Over a belt outfeed runs a light arm, fixed at one end only, from which a sheet sensor and a pressing wheel hang. Measured from its root, a flat face with one M5 screw that enters it by 13 mm, the M5 fixings on one of its upright sides are at 279 for the sensor, 362 for the wheel's height screw and 405 and 482 for the wheel's lever, and all of them should slide along to suit the job; the wheel group weighs about 4 N and acts some 480 mm out. Needed: 30 a year, for a place where the operator's hands pass often.

Four fixings that slide along one line ask for a slot rather than drilled holes. A sawn length of 20 x 20 mm slotted profile in 6063 gives it, and M5 slot nuts fit behind its lips.

The length is 525 mm, which lets the outermost fixing move 37 mm outward before its nut leaves the slot. The small section suits the load: 4 N at 0.48 m is 1.9 N m at the root, and the profile's own 2.7 N at 0.26 m adds 0.7 N m. Over the 10 mm from the axis to the edge, these 2.6 N m pull the M5 screw with about 260 N.

The only machining is in the root end. The core there is tapped M5, 16 deep, for a screw that enters by 13, so the square-sawn end is drawn flat against its seat. The free end has a plain core for a plastic cap, which covers the sawn edges where hands pass.

The part in build123d (millimetres):

```python
"""Top rail, drawn standing on its root: the root face lies on z = 0, and the length runs up along z. In use it lies along the outfeed, with x upward."""

from build123d import *

PITCH = {3: 0.5, 4: 0.7, 5: 0.8, 6: 1, 8: 1.25, 10: 1.5, 12: 1.75, 9.73: 0.907}  # ISO 261; 9.73 is G1/8
SLOT = {40: (8.1, 4.5, 20, 7, 12.2), 30: (6.1, 3, 15, 5, 9.2), 20: (5.1, 1.8, 11, 3, 6.3)}  # opening, lip, width, shoulder, depth
CORE = {40: 8, 30: 6, 20: 5}  # the thread that a profile's core takes
BRIDGE = (-22, 125)
TOP_RAIL_END = 530
HANGER_T = 12
UP = (0, 0, 1)
DOWN = (0, 0, -1)
HIGH = (Align.CENTER, Align.CENTER, Align.MAX)
CUT = Mode.SUBTRACT


def spot(at, up=UP, right=None):
    """A place whose z points along up, and its x along right."""
    return Location(Plane(origin=at, z_dir=up, x_dir=right))


def at_z(z, points):
    return [(x, y, z) for x, y in points]


def on(up, *points):
    """Places for holes, on a face that looks along up."""
    return Locations(*[spot(p, up) for p in points])


def bore(d, depth, lead=0):
    Cylinder(d / 2, depth, align=HIGH, mode=CUT)
    if lead:
        Cone(d / 2, d / 2 + lead, lead, align=HIGH, mode=CUT)


def core_d(module):
    return round(CORE[module] - PITCH[CORE[module]] + 0.01, 1)


def slotted_section(module, rows=1):
    opening, lip, width, shoulder, depth = SLOT[module]
    half = [(opening / 2, 1), (opening / 2, -lip), (width / 2, -lip), (width / 2, -shoulder), (width / 2 - depth + shoulder, -depth)]
    middles = [module * (k - (rows - 1) / 2) for k in range(rows)]
    faces = [((0, module * rows / 2), 0), ((0, -module * rows / 2), 180)] + [((side * module / 2, y), -90 * side) for side in (-1, 1) for y in middles]
    with BuildSketch() as section:
        RectangleRounded(module, module * rows, module / 10)
        with Locations(*[Location(at, angle) for at, angle in faces]):
            Polygon(*half[::-1], *[(-x, y) for x, y in half], align=None, mode=CUT)
        with GridLocations(0, module, 1, rows):
            Circle(core_d(module) / 2, mode=CUT)
        if module == 40:
            with GridLocations(30, module * rows - 10, 2, 2):
                RectangleRounded(5, 5, 1, mode=CUT)
        if rows == 2:
            Polygon((17, -7), (17, 7), (11, 7), (5, 13), (-5, 13), (-11, 7), (-17, 7), (-17, -7), (-11, -7), (-5, -13), (5, -13), (11, -7), align=None, mode=CUT)
    return section.sketch


module = 20
length = TOP_RAIL_END - BRIDGE[0] - 15 - HANGER_T
rows = 1
start = 16
end = 0

cores = [(0, module * (k - (rows - 1) / 2)) for k in range(rows)]
with BuildPart() as bar:
    extrude(slotted_section(module, rows), length)
    for up, z, depth in ((DOWN, 0, start), (UP, length, end)):
        if depth:
            with on(up, *at_z(z, cores)):
                bore(CORE[module], depth)

result = bar.part
```
